- Support for a webcam at the front of a small rover's deck. One a year.
- Datum: the deck's top face, on the line of the webcam's tripod thread.
- Webcam: 85 g, with a 1/4-20 thread, 7 mm deep, in its flat underside. That underside must be 18 mm above the deck.
- The tripod screw is 12.7 mm long under a head 9.5 mm across and 6.35 mm high. It comes from below, through a 10.5 mm hole in the deck.
- The deck has two M3 studs, 14 and 26 mm to one side of the datum, standing 8 mm high.
- Free strip on the deck: from 11 mm ahead of the datum to 9 mm behind it.
- Bumps of 3 g; dry weather.

A light camera, one piece a year and an odd offset between thread and studs: that is a small print in PETG.

The shape is an L. A plate 42 x 16 x 4 mm lies on the deck and takes the two studs in 3.4 mm holes. With washer and nut on it, 1.1 mm of each 8 mm stud still shows. The 16 mm width fits the free strip with at least 1 mm to spare on either side.

A pedestal, 16 x 16 mm, rises to 18 mm under the tripod thread. A bore of 10.5 mm comes up from below for 11 mm and hides the screw's head. Above it 7 mm of plastic is clamped, with a 6.8 mm hole. The screw then reaches 12.7 - 7 = 5.7 mm into the camera, and can't touch the bottom of its 7 mm thread.

It is printed on its sole, with support only inside the counterbore.

CAD program (build123d, mm):

```python
"""Camera foot. z = 0 is the deck's top face, and forward is -y. The tripod thread's line, the brief's datum, is at x = 22, y = 0; the studs lie from it toward -x."""

from build123d import *

Z = Vector(0, 0, 1)
M3_CLEAR = 3.4
PROFILE = 20
HALF = PROFILE / 2
BEAM_Z = 92
PIVOT_Z = BEAM_Z + PROFILE
BEARER_H = 15
DECK_Z = PIVOT_Z + HALF + BEARER_H
DECK_T = 2
DECK_TOP = DECK_Z + DECK_T
CAMERA_Z = 173
CAMERA = (92, 24, 32)
FOOT_X, FOOT_Y, FOOT, PEDESTAL_X, PEDESTAL_W = 12, -77, (42, 16, 4), 22, 16
FOOT_SCREWS = [(-4, FOOT_Y), (8, FOOT_Y)]
TRIPOD_CLEAR = 6.8
TRIPOD_SINK = 10.5
TRIPOD_GRIP = 7


def spot(at, z=Z, x=None):
    """A place: the piece's origin, and where its z and x point."""
    return Location(Plane(origin=Vector(at), x_dir=x, z_dir=z))


high = CAMERA_Z - CAMERA[2] / 2 - DECK_TOP
with BuildPart() as foot:
    with BuildSketch():
        with Locations((FOOT_X, 0)):
            RectangleRounded(FOOT[0], FOOT[1], 1.5)
        with Locations(*[(x, 0) for x, _ in FOOT_SCREWS]):
            Circle(M3_CLEAR / 2, mode=Mode.SUBTRACT)
    extrude(amount=FOOT[2])
    with BuildSketch():  # pedestal
        with Locations((PEDESTAL_X, 0)):
            RectangleRounded(PEDESTAL_W, FOOT[1], 1.5)
    extrude(amount=high)
    with Locations(spot((PEDESTAL_X, 0, 0), -Z)):
        CounterBoreHole(TRIPOD_CLEAR / 2, TRIPOD_SINK / 2, high - TRIPOD_GRIP)

result = foot.part
```
